This connecting rod rocks the trimming knife of an overlock head from its crankshaft, at 6,000 turns a minute. 1,200 a year.

- Crank pin 13.95 mm, 10 mm between its webs, throw 1.3 mm. The pin can only be reached with a split bearing.
- Knife lever's pin: 6 mm, 62 mm from the crank pin. Seen from the left end of the shaft, the rod rises 38° from level.
- The other half of the bearing is a stock cap, 8 mm wide. Two screws with 4 mm ground shoulders and M3 threads hold it, 10.7 mm either side of the pin's centre; the shoulders reach 2 mm past the split. A dipper on the cap points square away from the split, to 34 mm from the pin's centre.
- The oil's surface lies 27 mm below the crank's axis, and the dipper must reach it.

I estimate 200 N each way.

If the split were square to the rod, the dipper would reach only 34 × sin 38° = 21 mm down and miss the oil. So the shank leaves the big end 35° askew. The dipper then points 73° down and reaches about 32 mm, some 5 mm into the oil.

The rod is phosphor bronze, investment cast, and runs directly on both pins without shells. The big end is bored 14.00 and the small end 6.05 mm. Both are 8 mm wide, which leaves 1 mm each side between the webs. On the small pin 200 N makes 200 / (6 × 8) = 4 MPa.

The shank is 5 mm thick and narrows from 10 to 7 mm, so its thinnest section sees about 6 MPa. Reamed seats 2.5 mm deep take the screws' shoulders and keep the halves in register. Small drilled holes lead splashed oil into both bearings.

The model, in FreeCAD:

```python
"""Knife rod."""

from math import cos, radians, sin

import FreeCAD as App
import Part
from FreeCAD import Vector

JOURNAL_D = 14
PLAY = 0.05
EYE_R = 6
PIN_D = 6
ROD_T = 8
CAP_H = 8
CAP_SCREW = 10.7
KNIFE_SKEW = 35
PITCH = {3: 0.5}


def polar(r, angle):
    return Vector(r * cos(radians(angle)), r * sin(radians(angle)), 0)


def pilot(kind, d, depth):
    """Diameter and depth of the drill that comes first; under a tap or reamer it runs on a little."""
    if kind == "tap":
        return d - PITCH[d], depth + 2 * PITCH[d]
    return round(d - 0.2, 1), depth + 0.5


def bore(d, depth, at, along):
    return Part.makeCylinder(d / 2, depth, at, along)


def half_bearing():
    """Half a big end, on one side of the split."""
    r = JOURNAL_D / 2 + 3.5
    width = 2 * CAP_SCREW + 7
    half = Part.makeCylinder(r, ROD_T, Vector(0, 0, -ROD_T / 2), Vector(0, 0, 1), 180)
    half = half.rotated(Vector(0, 0, 0), Vector(0, 0, 1), -90)
    return half.fuse(Part.makeBox(CAP_H, width, ROD_T, Vector(0, -width / 2, -ROD_T / 2)))


def bolt_holes(pitch):
    """Two ground shoulder screws pass through the cap into these reamed seats, and keep the halves in register."""
    holes = []
    for kind, d, depth in (("ream", 4, 2.5), ("tap", 3, 10.5)):
        for size, deep in ((d, depth), pilot(kind, d, depth)):
            for y in (-pitch, pitch):
                holes.append(bore(size, deep, Vector(0, y, 0), Vector(1, 0, 0)))
    return holes


length = 62
skew = KNIFE_SKEW

along, end, oil = polar(1, -skew), polar(length, -skew), polar(1, 38)
down = Vector(0, 0, -1)

outline = Part.makePolygon([
    Vector(8, -5, -2.5),
    Vector(length - 4, -3.5, -2.5),
    Vector(length - 4, 3.5, -2.5),
    Vector(8, 5, -2.5),
    Vector(8, -5, -2.5),
])
shank = Part.Face(outline).extrude(Vector(0, 0, 5))
shank = shank.rotated(Vector(0, 0, 0), Vector(0, 0, 1), -skew)
eye = Part.makeCylinder(EYE_R, ROD_T, end - Vector(0, 0, ROD_T / 2))

casting = half_bearing().multiFuse([shank, eye]).removeSplitter()

result = casting.cut(bore(JOURNAL_D, 2 * ROD_T, Vector(0, 0, ROD_T), down))
for hole in bolt_holes(CAP_SCREW):
    result = result.cut(hole)
result = result.cut(bore(2, 8, oil * 14, oil * -1))
result = result.cut(bore(PIN_D + PLAY, 9, end + Vector(0, 0, ROD_T / 2), down))
result = result.cut(bore(1.5, 4, end + along * EYE_R, along * -1))
result = result.removeSplitter()

Part.show(result)
```
